- Outer front skin of a portable instrument's case, lying against a flat metal chassis wall. A folding display hangs from two brackets bolted through it.
- Datum: middle of the lower edge, on the outer face; x across, z up.
- Case: 122 wide, upright corners of 4.5 radius. The base ends at z 0 and the deck starts at z 73.
- Side panels begin 9.8 behind the front face; leave a 0.3 seam.
- The deck's keypad ledge has side walls, from x ±59.7 outward, that come down to z 61.5 at the case's corners; leave 0.3 below them.
- Bracket screws, M3: x ±32 and ±40, z 68.2. They clamp the skin between bracket and chassis.
- Fixing screws, M3, into the chassis: x ±30, z 12.5.
- Display cable and its grommet: slot 16 x 8, centred at x 0, z 58.5.
- Hinge friction puts up to 0.3 N m into the brackets.
- Used outdoors. 1,500 a year.

The chassis wall behind takes the bending, so this skin mainly has to stay flat, survive knocks and be clamped without crushing. 1.5 mm 5052 aluminium does that and bends without trouble.

It is one laser-cut blank with two round bends. The outside radius of 4.5 leaves 3 mm inside, twice the thickness. The returns run 9.5 mm back, which brings the seams onto the sides and leaves the 0.3 gap.

Both upper corners are cut away above z 61.2 and outside x ±53.5, so the ledge can come down past the bends. All six screw holes are 3.4 mm, for M3 with some room to line up with the chassis. The cable's slot has full round ends to suit the grommet. Every hole lies in the flat part, clear of the bends, so the whole pattern is cut before bending. The panel is then tumbled and painted.

CAD program (CadQuery, mm):

```python
"""Front panel, in the case's coordinates: the middle of its lower edge, on the outer face, is at (0, -66, 31.5)."""

import cadquery as cq

SIDES = (1, -1)  # right, left
SHEET = 1.5
HALF, FRONT, CORNER = 61, -66, 4.5
BASE_Z = 31.5
PANEL_Z = 104.5
SEAM_Y = -56.5
SEAM_GAP = 0.3
STRIP_X = 53.5
SKIN_SCREWS = [(30, 44), (-30, 44)]
FLEX_SLOT = (90, 16, 8)
LEDGE_Z = 93
PIVOT_Z = 99.7
BRACKET_SCREW_X = (32, 40)


def front_holes(low_d):
    # Screw holes and the slot for the display's cable, in x and z
    return (
        cq.Workplane("XZ", origin=(0, FRONT, 0))
        .pushPoints([(side * x, PIVOT_Z) for side in SIDES for x in BRACKET_SCREW_X])
        .circle(1.7)
        .pushPoints(SKIN_SCREWS)
        .circle(low_d / 2)
        .moveTo(0, FLEX_SLOT[0])
        .slot2D(*FLEX_SLOT[1:])
        .extrude(-SHEET)
    )


def skin_block(inset):
    """A block with rounded front corners, set in from the outside of the sheet."""
    return (
        cq.Workplane("XY", origin=(0, FRONT + inset, BASE_Z))
        .box(2 * (HALF - inset), SEAM_Y - FRONT - inset, PANEL_Z - BASE_Z, centered=(True, False, False))
        .edges("|Z and <Y")
        .fillet(CORNER - inset)
    )


notches = (
    cq.Workplane("XZ", origin=(0, FRONT, 0))
    .pushPoints([(side * (STRIP_X + HALF) / 2, (LEDGE_Z - SEAM_GAP + PANEL_Z) / 2) for side in SIDES])
    .rect(HALF - STRIP_X, PANEL_Z - LEDGE_Z + SEAM_GAP)
    .extrude(FRONT - SEAM_Y)
)

result = skin_block(0).cut(skin_block(SHEET)).cut(notches).cut(front_holes(3.4))
```
